On a hand screw clamp, this arm slides along an upright bar and holds the pressing spindle. The bar is 20 x 8 mm with 3 mm corners, its wide dimension pointing towards the spindle. The spindle is M8 x 1.25 and runs parallel to the bar, 90 mm from the bar's middle. When it presses on the work, 2,800 N pushes the arm upwards along the spindle's axis. The arm must then lock on the bar by friction alone, and slide freely by hand when the load is off. Expect a friction coefficient of about 0.15 against the bar. It is handled with gloves among welding spatter, and 1,200 are needed a year.

The arm locks because the load tilts it, so its eye bears at opposite ends on the bar's front and back. Slipping is prevented if friction exceeds eye height / (2 x 90). A 20 mm eye needs 0.11, inside the 0.15 available; a 30 mm one would need 0.17 and slip. Oil on the bar remains a risk.

The eye has 0.15 mm of clearance a side. Its ends take 2,800 x 90 / 20 = 12,600 N, which puts roughly 440 MPa into the two 2.85 mm cheeks beside the bar. That is why the arm is 42CrMo4, bought quenched and tempered, which yields at about 750 MPa; soft-annealed stock could bend.

It is milled from a block, 115 x 14 x 20 mm. The eye's corners are 3.15 mm in radius, so a 6 mm cutter can go right through. The M8 thread uses the full 20 mm height. A 2 mm deep flute in each side leaves a 10 mm web, and the upper edges are rounded 1.5 mm for the hand. Zinc plating finishes it.

CAD program (build123d, mm):

```python
"""Clamp arm. Its eye bears on the bar over its whole height."""

from build123d import *

M8 = 8
BAR_W = 20
BAR_T = 8
BAR_R = 3
BAR_PLAY = 0.3
THROAT = 90
ARM_H = 20
ARM_T = 14
ARM_TAIL = 18
ARM_NOSE = 7
ARM_R = 3
ARM_EDGE_R = 1.5
FLUTE_X, FLUTE_L, FLUTE_H, FLUTE_R, FLUTE_DEPTH = 47, 66, 12, 3.5, 2

with BuildPart() as arm:
    with BuildSketch():
        with Locations((-ARM_TAIL, 0)):
            RectangleRounded(ARM_TAIL + THROAT + ARM_NOSE, ARM_T, ARM_R, align=(Align.MIN, Align.CENTER))
    extrude(amount=ARM_H)
    fillet(arm.edges().group_by(Axis.Z)[-1], ARM_EDGE_R)
    with BuildSketch():
        RectangleRounded(BAR_W + BAR_PLAY, BAR_T + BAR_PLAY, BAR_R + BAR_PLAY / 2)
    extrude(amount=ARM_H, mode=Mode.SUBTRACT)
    with Locations((THROAT, 0, 0)):
        Hole(M8 / 2)
    with BuildSketch(Plane.XZ.offset(ARM_T / 2), Plane.XZ.offset(-ARM_T / 2)), Locations((FLUTE_X, ARM_H / 2)):
        RectangleRounded(FLUTE_L, FLUTE_H, FLUTE_R)
    extrude(amount=FLUTE_DEPTH, both=True, mode=Mode.SUBTRACT)

result = arm.part
```
